Round the front of a self-driving snow blower runs a rail that carries a rubber contact strip. Bumping a post must stop the robot and not bend the rail.

Datum: the rearmost mounting screw for y, the centre plane for x. Two upright plates, with outer faces at x ±319, hold the rail by M5 screws at y 0 and 36, put in from the inside. In front, a guard plate hangs behind the rail on M5 screws at x ±60; the plate's front face is at y 140.

The strip is 30 mm deep and 32 mm high, and is bonded round the outside in one length. With it, the robot may be 850 mm wide at most. The worst blow is 800 N rearward in the middle of the front. Salt and frost; 3,000 a year.

The strip wants one smooth, flat face round both corners. So the rail is a single rectangular tube bent twice, to 84 mm on its middle line, with no joints. The bends stretch the outer wall by 8 / 84 = 9.5%, and 6061-T6 may crack from 8%. The tube is therefore bent in temper T4, over a mandrel that keeps the outer wall from sinking, and then aged to T6.

Tube of 16 × 30 × 2 mm gives the strip a face 30 mm high, of which 24 mm is flat between the rounded edges. Supported only at its corners, 655 mm apart, the front bar sees 800 × 655 / 4 = 131 N m. Its section modulus in that direction, less the rounded edges, is 763 mm³, so the stress is 172 MPa against about 240 for 6061-T6. At the guard's holes the moment is 107 N m and the section modulus 617 mm³, which makes 173 MPa.

All screws arrive from inside, and nobody can hold a nut in a closed tube. The six holes are therefore 7 mm, for M5 blind rivet nuts, and go through the inner wall only. The outer face stays whole for the bond.

With the strip on, the width comes to 731 mm.

The part in build123d (millimetres):

```python
"""Bumper rail.

x is to the robot's right, y forward, z up. The rearmost mounting screw, the brief's datum, is at y = 348 here; z = 0 is the rail's middle height.
"""

import math
from build123d import *

SIDES = (1, -1)  # right, left
LIMITER = (5.3, 8, 4)
HEAD_X = 297
HEAD_T = 3
BUMPER_Y = (334, 535)
RAIL = (16, 30, 2)
RAIL_BEND = 84
EDGE_W = 30
UPRIGHT_T = 15
RAIL_SCREWS_Y = (348, 384)
GUARD_SCREWS_X = (-60, 60)
ADD = Mode.ADD
CUT = Mode.SUBTRACT
WAY = {"x": Vector(1, 0, 0), "y": Vector(0, 1, 0), "z": Vector(0, 0, 1)}


def tan(degrees):
    return math.tan(math.radians(degrees))


def spot(axis, level, p):
    return Vector(*{"x": (level, p[0], p[1]), "y": (p[0], level, p[1]), "z": (p[0], p[1], level)}[axis])


def rect(u0, u1, v0, v1, r=0):
    return [(u0, v0, r), (u1, v0, r), (u1, v1, r), (u0, v1, r)]


def centred(w, h, r=0, about=(0, 0)):
    return rect(about[0] - w / 2, about[0] + w / 2, about[1] - h / 2, about[1] + h / 2, r)


def bends_of(corners):
    """Each corner with the directions in and out, the angle turned there, and its radius."""
    points = [Vector(*p[:2]) for p in corners]
    for k, p in enumerate(points):
        a, b = (p - points[k - 1]).normalized(), (points[(k + 1) % len(points)] - p).normalized()
        yield p, a, b, math.atan2(a.cross(b).Z, a.dot(b)), corners[k][2] if len(corners[k]) > 2 else 0


def outline(axis, level, corners):
    """A sketch face from corners."""
    arcs = []
    for p, a, b, turn, r in bends_of(corners):
        reach = r * abs(math.tan(turn / 2))
        middle = p + (b - a).normalized() * (r / math.cos(turn / 2) - r) if reach else p
        arcs.append([spot(axis, level, tuple(q)) for q in (p - a * reach, middle, p + b * reach)])
    edges = []
    for arc, after in zip(arcs, arcs[1:] + arcs[:1]):
        if (arc[2] - arc[0]).length > 1e-6:
            edges.append(Edge.make_three_point_arc(*arc))
        if (after[0] - arc[2]).length > 1e-6:
            edges.append(Edge.make_line(arc[2], after[0]))
    return Face(Wire(edges))


def rod(axis, start, end, d, at=(0, 0), draft=0):
    base, length = Plane(spot(axis, start, at), z_dir=WAY[axis] * (end - start)), abs(end - start)
    return Solid.make_cone(d / 2, d / 2 - length * tan(draft), length, base) if draft else Solid.make_cylinder(d / 2, length, base)


def boss(axis, start, end, d, spots=((0, 0),), draft=0, mode=ADD):
    add([rod(axis, start, end, d, p, draft) for p in spots], mode=mode)


def holes(axis, start, end, d, spots=((0, 0),), draft=0):
    boss(axis, start, end, d, spots, draft, CUT)


def swept(corners, radius, section):
    """A section, given across y at the first corner, led along a path with round bends."""
    with BuildLine() as path:
        FilletPolyline(*corners, radius=radius)
    sweep(section, path.line)


def hoop(x, y0, y1):
    return [(x, y0, 0), (x, y1, 0), (-x, y1, 0), (-x, y0, 0)]


SIDE_X = HEAD_X + HEAD_T
UPRIGHT_X = SIDE_X + LIMITER[2]
RIVET_NUT_HOLE, RIVET_NUT_HEAD = 7, 0.6
RAIL_X, RAIL_Y = UPRIGHT_X + UPRIGHT_T + RIVET_NUT_HEAD + RAIL[0] / 2, BUMPER_Y[1] - EDGE_W - RAIL[0] / 2

w, h, wall = RAIL
section = outline("y", BUMPER_Y[0], centred(w, h, 3, (RAIL_X, 0))).cut(outline("y", BUMPER_Y[0], centred(w - 2 * wall, h - 2 * wall, 1, (RAIL_X, 0))))
with BuildPart() as rail:
    swept(hoop(RAIL_X, BUMPER_Y[0], RAIL_Y), RAIL_BEND, section)
    for s in SIDES:
        holes("x", s * (RAIL_X - w), s * RAIL_X, RIVET_NUT_HOLE, [(y, 0) for y in RAIL_SCREWS_Y])
    holes("y", RAIL_Y - w, RAIL_Y, RIVET_NUT_HOLE, [(x, 0) for x in GUARD_SCREWS_X])

result = rail.part
```
